This head closes one end of a horizontal oil separator in an ammonia compressor unit, and holds the manway through which the filter elements are changed. We need 60 a year.

Sizes are in mm from the weld seam with the shell, outward along the shell's axis.

- The shell is 610 outside with an 8 wall, and is butt-welded to the head right through.
- A manway ring, 290 outside, 225 bore and 35 thick, is welded into the head on the axis. Its inner face lies at 128 and its outer face at 163.
- Design pressure is 21 bar inside, with ammonia gas and oil mist.
- The pressure on the manway's cover, 2.1 × π/4 × 225² = 83 kN, passes through the ring into the head.

A flat end clamped at its edge would need about 34 mm of plate to stay under 120 MPa at 21 bar, so I dish it. The head is torispherical, spun from 8 mm mild steel to match the shell, with a 488 mm crown radius and a 94 mm knuckle. With the shape factor of 1.34 for these radii, the stress is 2.1 × (480 × 1.34 + 1.6) / 16 = 85 MPa.

The opening is 290.2 mm, which leaves the ring 0.1 mm all round for fit-up. Round it the crown blends into a narrow flat, so the ring meets the head squarely and the weld gap is even. This flat lies 137 to 145 mm from the seam, within the ring's thickness, so there is room for a weld on both sides. The thick ring replaces metal lost at the opening.

A 15 mm straight skirt lines the head up with the shell. Its edge has a 30° bevel and a 1.5 mm root face for a full-penetration weld.

CAD program (FreeCAD, mm):

```python
"""Right head."""

import math
import FreeCAD as App
import Part
from FreeCAD import Vector

ROOT_FACE = 1.5
VEE = 30
SHELL_D = 610
SHELL_T = 8
SKIRT = 15
FIT_UP = 0.2
COVER_D = 290


def head_outline(d, skirt, inset, opening):
    """Torispherical to DIN 28013: the crown's radius is 0.8 d, the knuckle's 0.154 d. From the skirt to the flat around an opening, as the ends and middles of three arcs."""
    crown, knuckle, blend = 0.8 * d, 0.154 * d, 30
    turn = math.acos((d / 2 - knuckle) / (crown - knuckle))
    flat = math.asin((opening / 2 + 4) / (crown - blend))
    crown_z = skirt - (crown - knuckle) * math.sin(turn)
    blend_z = crown_z + (crown - blend) * math.cos(flat)

    points = [Vector(d / 2 - inset, 0, skirt)]
    for x, z, r, start, end in (
        (d / 2 - knuckle, skirt, knuckle, 0, turn),
        (0, crown_z, crown, turn, math.pi / 2 - flat),
        (opening / 2 + 4, blend_z, blend, math.pi / 2 - flat, math.pi / 2),
    ):
        for angle in ((start + end) / 2, end):
            points.append(Vector(x + (r - inset) * math.cos(angle), 0, z + (r - inset) * math.sin(angle)))
    return points


d = SHELL_D
skirt = SKIRT
opening = COVER_D + FIT_UP

outer = head_outline(d, skirt, 0, opening)
inner = head_outline(d, skirt, SHELL_T, opening)[::-1]

# a weld bevel on the rim, open toward the outside
root = d - 2 * SHELL_T + 2 * ROOT_FACE
bevel = (d - root) / 2 * math.tan(math.radians(VEE))

rim = Part.makePolygon([
    inner[6],
    Vector(d / 2 - SHELL_T, 0, 0),
    Vector(root / 2, 0, 0),
    Vector(d / 2, 0, bevel),
    outer[0],
])
edge = Part.makePolygon([
    outer[6],
    Vector(opening / 2, 0, outer[6].z),
    Vector(opening / 2, 0, inner[0].z),
    inner[0],
])
outer_arcs = [Part.Arc(*outer[i:i + 3]).toShape() for i in (0, 2, 4)]
inner_arcs = [Part.Arc(*inner[i:i + 3]).toShape() for i in (0, 2, 4)]

profile = Part.Face(Part.Wire(rim.Edges + outer_arcs + edge.Edges + inner_arcs))
result = profile.revolve(Vector(0, 0, 0), Vector(0, 0, 1), 360)
Part.show(result)
```
